Three AA cells lie side by side in a toy's battery bay, in series. This part joins the plus of one to the minus of the next. The same part serves both ends of the bay, so either place may carry the minus spring (3.8 mm inside, soldered on).

It is pushed down into a moulded slot. Measured from the slot's inner wall and the bay's floor:
- slot: 28.0 mm wide, 0.67 mm thick, side walls 6 mm high
- cell axes: 6.6 and 21.1 mm across, 7.2 mm up
- cover: 14.8 mm up

Lips overlap the part's two side edges by about 1.2 mm, and their cell-side faces stand 1.05 mm in front of it. A cell's plus nub may be only 1.0 mm tall. The part must stay put without a fastener when cells are changed. It carries 0.4 A, and 0.7 A at starting. We need 200,000 a year.

A plate with two pressed pips and no bends does the whole job, so I stamp it from 0.4 mm steel strip and nickel it for contact and soldering. It is 27.4 mm wide, which drops into the 28.0 mm slot, and 14.5 mm high, just under the cover.

A barb on each side edge brings the width to 28.2 mm, so each bites 0.1 mm into its wall. The barb slopes on the floor side and ends abruptly on the other, so the part goes in easily and resists coming out.

The lips are the trap. A nub of 1.0 mm would stop 0.05 mm short of a flat plate, because the cell's shoulder meets the lips first. A pip 0.5 mm high on each cell axis closes that gap. Its base is 3.2 mm across, so it also centres the 3.8 mm spring. With both places alike, one tool makes the part for both ends.

The part in CadQuery (millimetres):

```python
"""Bridge contact.

x runs from the first cell's axis, 6.6 mm from the slot's inner wall; y runs up from the bay's floor, and z from the plate's face toward the cells.
"""

import cadquery as cq

PACK_WALL = 1.3
FLOOR_Y = 13.3
CELL_D = 14.3
CELL_PITCH = 14.5
BAY_Y = FLOOR_Y + PACK_WALL
CELL_Y = BAY_Y + CELL_D / 2 + 0.05
CONTACT_T = 0.4
CONTACT_H = 14.5
CONTACT_EDGE = 21.1
CONTACT_GAP = 0.95
BARB = 0.4  # bites 0.1 into each wall
PIP_D, PIP_H = 2.2, 0.5


def contact_outline(x0, x1):
    """The corners of a contact that reaches from x0 to x1, with a barb on each edge."""
    return [(x0, 0), (x1, 0), (x1, 1.5), (x1 + BARB, 3), (x1 + BARB, 5.2), (x1, 5.5), (x1, CONTACT_H),
            (x0, CONTACT_H), (x0, 5.5), (x0 - BARB, 5.2), (x0 - BARB, 3), (x0, 1.5)]


BRIDGE_CONTACT = contact_outline(CONTACT_GAP - CELL_PITCH / 2, CONTACT_EDGE)
BRIDGE_PIPS = [(x, CELL_Y - BAY_Y) for x in (0, CELL_PITCH)]

plate = (
    cq.Workplane("XY")
    .polyline(BRIDGE_CONTACT).close()
    .extrude(-CONTACT_T)
    .edges("|Z").edges("<Y").fillet(0.4)
    .edges("|Z").edges(">Y").fillet(1)
)

cone = cq.Solid.makeCone(PIP_D / 2 + PIP_H, PIP_D / 2, PIP_H)
pips = cq.Workplane("XY").pushPoints(BRIDGE_PIPS).eachpoint(lambda loc: cone.moved(loc))

result = plate.union(pips).cut(pips.translate((0, 0, -CONTACT_T)))
```
